- Middle-stage gear of a robot wrist drive, running in oil. Heights are measured along its shaft from the shoulder it sits against.
- Shaft: seat 42.045 mm, 21 mm long; shoulder 57 mm across, the end of a toothed pinion; a key 10 × 8 × 18 mm, its middle at 10.5 mm, standing 3 mm proud.
- Driven by a 17-tooth spur pinion, module 2, 20°, centre distance 105 mm, teeth from −1 to 22 mm.
- A larger gear turns close below, its face at −1 mm. The case roof is at 24 mm.
- Torque 300 N m steady, 690 N m peak, in both directions; about 120 rpm.
- Total play in the mesh 0.016 mm, half of it from this gear.
- The shaft is at room temperature when the gear goes on.
- Needed: 3,000 a year.

Centre distance and pinion fix the teeth: 105 mm at module 2 makes 105 together, so 88 here.

At peak the tooth force is 690 / 0.088 = 7.8 kN. Over a 20 mm face that bends the roots by about 450 MPa, reversing, so I take 16MnCr5, hobbed and case-hardened. Hardening moves the teeth by more than this gear's 0.008 mm of play, so the flanks are honed afterwards. The pinion is 23 mm wide and overlaps the face at both ends.

The bore is ground to 42.00 mm, 0.045 under the shaft. That presses with about 104 MPa and carries some 860 N m by friction alone. The keyway is a second safeguard and sets no play. Warmed to 160 °C, under its temper of 180 °C, the wheel slips on with 0.02 mm to spare.

A collar 56 mm across and 1 mm high rests on the shoulder. It lifts the toothed disc to 2 mm above the gear below. The rest is a plain disc, quick to turn and stack for hobbing.

The part in build123d (millimetres):

```python
"""Slow wheel. The shaft's shoulder, from which heights are measured, is at z = 67."""

import math
from collections import namedtuple
from functools import cache
from build123d import *

Round = namedtuple("Round", "outside inside", defaults=[()])  # a turned piece: steps (d, from, to) along z; a cone is (d, from, to, d)
Gear = namedtuple("Gear", "module teeth start end backlash", defaults=[0.06])  # backlash: the part of the module by which its teeth are thinned
Key = namedtuple("Key", "width height over")  # DIN 6885; over: how far it stands above the shaft
CENTRE = [(0, 0)]
LEAD_IN = 0.5  # on turned edges


def polar(r, angle, about=(0, 0)):
    return (about[0] + r * math.cos(math.radians(angle)), about[1] + r * math.sin(math.radians(angle)))


def outline(points):
    """The sketch of a polygon; a corner (u, v, r) is rounded."""
    if sum(a[0] * b[1] - a[1] * b[0] for a, b in zip(points, [*points[1:], points[0]])) < 0:
        points = points[::-1]
    with BuildSketch() as shape:
        Polygon(*[p[:2] for p in points], align=None)
        for u, v, r in (p for p in points if len(p) == 3):
            fillet(shape.vertices().sort_by_distance((u, v, 0))[0], r)
    return shape.sketch


KEY_10 = Key(10, 8, 3)
CLOSE_MESH = 0.004  # the flanks are honed after hardening
SLOW_WHEEL = Gear(2, 88, 68, 88, CLOSE_MESH)
SLOW_SEAT = 42
SLOW_WHEEL_BLANK = Round([(56, 67, 68), (180, 68, 88)], [(SLOW_SEAT, 67, 88)])  # its shrink fit alone carries 860 N m, and the drive's peak is 690


def point(axis, spot, along):
    u, v = spot
    return Vector({"X": (along, u, v), "Y": (u, along, v), "Z": (u, v, along)}[axis])


def plane(axis, along):
    return {"X": Plane.YZ.offset(along), "Y": Plane.XZ.offset(-along), "Z": Plane.XY.offset(along)}[axis]


def facing(axis, spot, along, way=1):
    """A place whose z points along the axis, or against it."""
    return Location(Plane(point(axis, spot, along), x_dir=plane(axis, 0).x_dir, z_dir=point(axis, (0, 0), way)))


def pad(axis, sketch, start, end, mode=Mode.ADD):
    extrude(plane(axis, start) * sketch, abs(end - start), dir=point(axis, (0, 0), end - start).normalized(), mode=mode)


def revolved(axis, profile, spots):
    """A profile of (diameter, along) or (diameter, along, radius), revolved about each spot."""
    one = Solid.revolve(Plane.XZ * outline([(p[0] / 2, *p[1:]) for p in profile]).face(), 360, Axis.Z)
    return [facing(axis, spot, 0) * one for spot in spots]


def spun(axis, profile, spots=CENTRE, mode=Mode.ADD):
    add(revolved(axis, profile, spots), mode=mode)


def contour(steps, side, ends=(True, True)):
    """Corners (d, z) of a turned outside (side 1) or inside (side -1), with a lead-in on each square edge."""
    points = []
    for k, (d, start, end, *cone) in enumerate(steps):
        last = cone[0] if cone else d
        before = side * (d - (steps[k - 1][3:] or steps[k - 1])[0]) > 2 * LEAD_IN if k else ends[0]
        after = side * (last - steps[k + 1][0]) > 2 * LEAD_IN if k + 1 < len(steps) else ends[1]
        points += [(d - 2 * side * LEAD_IN, start), (d, start + LEAD_IN)] if before and not cone else [(d, start)]
        points += [(last, end - LEAD_IN), (last - 2 * side * LEAD_IN, end)] if after and not cone else [(last, end)]
    return list(dict.fromkeys(points))


def bore_contour(blank):
    return contour(blank.inside, -1, (blank.inside[0][1] == blank.outside[0][1], blank.inside[-1][2] == blank.outside[-1][2]))


def turn(blank):
    outside = contour(blank.outside, 1)
    spun("Z", [(0, outside[0][1]), *outside, (0, outside[-1][1])])
    if blank.inside:
        inside = bore_contour(blank)
        spun("Z", [(0, inside[0][1]), *inside, (0, inside[-1][1])], mode=Mode.SUBTRACT)


@cache
def tooth_gaps(gear):
    """The sketch of what the hob takes: 20 degree involute, a tooth on +x."""
    pitch = gear.module * gear.teeth / 2
    base, root, tip = pitch * math.cos(math.radians(20)), pitch - 1.25 * gear.module, pitch + 1.1 * gear.module
    involute = lambda r: math.tan(math.acos(base / r)) - math.acos(base / r)
    half = lambda r: math.degrees((math.pi / 2 - gear.backlash) / gear.teeth + involute(pitch) - involute(max(r, base)))
    low = max(base, root)
    edges = []
    for k in range(gear.teeth):
        at, following = 360 * k / gear.teeth, 360 * (k + 1) / gear.teeth
        for side in (-1, 1):
            edges.append(Edge.make_three_point_arc(*[polar(r, at + side * half(r)) for r in (low, pitch, tip)]))
            if low > root:
                edges.append(Edge.make_line(polar(root, at + side * half(root)), polar(low, at + side * half(low))))
        edges.append(Edge.make_line(polar(tip, at - half(tip)), polar(tip, at + half(tip))))
        edges.append(Edge.make_line(polar(root, at + half(root)), polar(root, following - half(root))))
    return Face(Wire.make_circle(tip + gear.module), Wire.combine(edges, 1e-4))


def hob(gear):
    pad("Z", tooth_gaps(gear), gear.start, gear.end, Mode.SUBTRACT)


def block(x0, x1, y0, y1, z0, z1, mode=Mode.ADD):
    pad("Z", outline([(x0, y0), (x1, y0), (x1, y1), (x0, y1)]), z0, z1, mode)


def keyway_depth(bore, key):
    return bore / 2 + key.over + 0.3


def keyway(bore, key, start, end):
    block(0, keyway_depth(bore, key), -key.width / 2, key.width / 2, start, end, Mode.SUBTRACT)


blank = SLOW_WHEEL_BLANK
gear = SLOW_WHEEL
key = KEY_10

bore, start, end = blank.inside[0]
with BuildPart() as wheel:
    turn(blank)
    keyway(bore, key, start, end)
    hob(gear)

result = wheel.part
```
